Under a survey drone's floor there is a gap down to the belly skin. Round the camera bay it has to be closed against dust and spray, and the bay's cover plate needs a seat.

Datum: the bay's centre in plan, and height from the belly's lowest line. The belly has an opening of 99 × 125 mm, the long side fore and aft. The skin's inside is 1.2 mm up in the middle and curves to between 4 and 6 mm up at x = ±52. The floor's underside is at 7 mm, with an opening of 84 × 100. The cover plate is 98 × 124 × 2 mm and its outer face belongs at 0.5 mm. Four M3 screws at (±30, ±56) go up through it into nuts on the floor.

The plate carries 1.5 kg, which pulls with about 125 N in a landing. Sixty sets a year.

The collar fills a gap whose lower side is curved and whose upper side is flat. Sintered PA12 takes that shape directly, and 60 a year would not pay for a mould.

An outer flange, 104 × 130 mm outside and 3 mm wide, stands on the belly's inside and reaches the floor. Bonded to both, it closes the gap and backs the skin's cut edge. Inside it a land 3 mm wide starts at 2.5 mm height, so the 2 mm plate lies with its face at 0.5 mm. At both ends the flange reaches 1.1 mm down past the plate's upper face. If it measured 98 × 124 mm inside there, the same as the plate, it would leave no play, and the usual spread of a sintered part, some 0.3 mm, could keep the plate off its seat. Below 2.5 mm height the flange is therefore opened to 99 × 125 mm, which gives the plate 0.5 mm of play at each end and leaves the flange 2.5 mm wide there.

At each screw a boss of 9 mm with a 3.4 mm hole fills the 4.5 mm up to the floor. The screws clamp plate, boss and floor solidly, so tightening does not bend the plate. The 125 N passes through the screws into the floor, not through the collar's glue. The middle stays open, 92 × 118 mm, wider than the floor's opening.

The part in CadQuery (millimetres):

```python
"""Bay collar, in the aircraft's coordinates: y aft, z up. The bay's centre is at x = 0, y = 112, and the belly's lowest line at z = 116."""

import cadquery as cq
import math

POD_WALL = 1.2
SKIN_BOND = 0.18
SEAM = 0.5
DRAFT = 1.5
PLY = 3
M3_CLEAR = 3.4
PARTING, BELLY, RING_Y = 178, 116, 545
POD = [(*row, PARTING) for row in (
    (-368, 4, 174, 182, 2.2, 2.2), (-365, 17, 164, 191, 2.3, 2.4), (-356, 32, 153, 200, 2.4, 2.7), (-340, 46, 141, 209, 2.5, 3),
    (-315, 59, 130, 219, 2.6, 3.4), (-280, 68, 121, 230, 2.7, 3.9), (-230, 74, 117, 241, 2.8, 4.5), (-170, 75, BELLY, 249, 2.8, 5),
    (-70, 75, BELLY, 254, 3, 5), (20, 74, BELLY, 254, 3.3, 5), (80, 72, BELLY, 251, 3.7, 5), (140, 69, BELLY, 245, 3.7, 5),
    (250, 62, BELLY, 236, 3.4, 5), (330, 57, BELLY, 230, 3.1, 5), (450, 49, 130, 222, 2.9, 3.6), (RING_Y, 43, 145, 216, 2.8, 2.8))]
FLOOR_Z = 126
CAMERA_Y = 112
BAY_PLATE = (98, 124)
BAY_PLATE_T = 2
BAY_Z = BELLY + 0.5
COLLAR_LAND = 3
COLLAR_FLANGE = 2.5
BAY_SCREW_X = 30
BAY_SCREW_Y = 56
BAY_SCREWS = [(a * BAY_SCREW_X, CAMERA_Y + b * BAY_SCREW_Y) for a in (-1, 1) for b in (-1, 1)]


def even(rows, count):
    """Rows at even steps, on curves that pass through the given ones and never overshoot them."""
    steps = [math.hypot(b[0] - a[0], max(abs(v - u) for u, v in zip(a[1:4], b[1:4]))) for a, b in zip(rows, rows[1:])]
    rates = [[(v - u) / h for u, v in zip(a, b)] for a, b, h in zip(rows, rows[1:], steps)]
    slopes = [rates[0], *([2 * p * q / (p + q) if p * q > 0 else 0 for p, q in zip(a, b)] for a, b in zip(rates, rates[1:])), rates[-1]]
    out = []
    for i in range(count):
        s, k = i * sum(steps) / (count - 1), 0
        while k < len(steps) - 1 and s > steps[k]:
            s, k = s - steps[k], k + 1
        t, h = s / steps[k], steps[k]
        out.append([(1 + 2 * t) * (1 - t) ** 2 * a + t * (1 - t) ** 2 * h * p + t * t * (3 - 2 * t) * b + t * t * (t - 1) * h * q
                    for a, b, p, q in zip(rows[k], rows[k + 1], slopes[k], slopes[k + 1])])
    return out


def sunk(rows, wall):
    """The rows of the room inside a wall."""
    out = []
    for k, (y, half, z0, z1, above, below, mid) in enumerate(rows):
        a, b = rows[max(k - 1, 0)], rows[min(k + 1, len(rows) - 1)]
        leans = [math.atan2(way * (b[i] - a[i]), b[0] - a[0]) for i, way in ((1, 1), (2, -1), (3, 1))]
        back = math.sin(sum(leans) / 3)
        side, low, high = (wall * (1 - back * math.sin(t)) / math.cos(t) for t in leans)
        fuller = [-1 / math.log2((size * 0.5 ** (1 / power) - inset / math.sqrt(2)) / (size - inset))  # keeps the wall even round the shoulders
                  for power, size, inset in ((above, half + z1 - mid, side + high), (below, half + mid - z0, side + low))]
        out.append((y + wall * back, half - side, z0 + low, z1 - high, *fuller, mid))
    return out


def between(rows, at):
    """The row whose first number is at."""
    k = min(max(sum(r[0] <= at for r in rows), 1), len(rows) - 1)
    t = (at - rows[k - 1][0]) / (rows[k][0] - rows[k - 1][0])
    return [a + (b - a) * t for a, b in zip(rows[k - 1], rows[k])]


def oval(row):
    """A fuselage section; both halves lean in from the widest line by the draft."""
    y, half, z0, z1, above, below, mid = row
    edges, turns = [], [k * math.pi / 400 for k in range(401)]
    for high, power in ((z1 - mid, above), (z0 - mid, below)):
        lean = math.tan(math.radians(DRAFT)) * abs(high)
        rise = [math.sin(t) ** (2 / power) if 0 < k < 400 else 0 for k, t in enumerate(turns)]
        fine = [cq.Vector((half - lean * r) * math.copysign(abs(math.cos(t)) ** (2 / power), math.cos(t)), y, mid + high * r)
                for t, r in zip(turns, rise)]
        run = [0]
        for a, b in zip(fine, fine[1:]):
            run.append(run[-1] + (b - a).Length)
        path = list(zip(run, fine))
        points = [fine[0], *(between(path, run[-1] * k / 16)[1] for k in range(1, 16)), fine[-1]]
        ways = [cq.Vector(-lean, 0, way * high).normalized() * (run[-1] / 16) for way in (1, -1)]
        edges.append(cq.Edge.makeSpline(points, tangents=ways, parameters=list(range(17)), scale=False))
    return cq.Wire.assembleEdges(edges)


def pod(wall=0.0):
    """The fuselage, or the room inside a wall; the room runs 1 mm out past the fuselage's end."""
    rows = sunk(even(POD, 64), wall)
    rows[-1] = between(rows, RING_Y + (wall > 0))
    return cq.Solid.makeLoft([oval(row) for row in rows])


def bay_block(inset, low, high):
    """The bay's rounded outline, solid from low to high."""
    width, length = (side + 2 * (SEAM - inset) for side in BAY_PLATE)
    return (
        cq.Workplane("XY", origin=(0, CAMERA_Y, low))
        .rect(width, length)
        .extrude(high - low)
        .edges("|Z")
        .fillet(8 + SEAM - inset)
    )


# Closes the gap between the belly and the floor, and seats the flat bay plate 0.5 mm above the belly's lowest line
seat, top = BAY_Z + BAY_PLATE_T, FLOOR_Z - PLY
flange = (
    bay_block(-COLLAR_FLANGE, 0, top)
    .cut(bay_block(SEAM, 0, top))
    .cut(bay_block(0, 0, seat))  # play for the plate, below its seat
    .intersect(cq.Workplane(obj=pod(POD_WALL + SKIN_BOND)))
)
bosses = (
    cq.Workplane("XY", origin=(0, 0, seat))
    .pushPoints(BAY_SCREWS)
    .circle(4.5)
    .extrude(top - seat)
)
screw_holes = (
    cq.Workplane("XY", origin=(0, 0, seat))
    .pushPoints(BAY_SCREWS)
    .circle(M3_CLEAR / 2)
    .extrude(top - seat)
)
collar = (
    bay_block(SEAM, seat, top)
    .cut(bay_block(SEAM + COLLAR_LAND, seat, top))
    .union(bosses)
    .cut(screw_holes)
    .union(flange)
)

result = collar
```
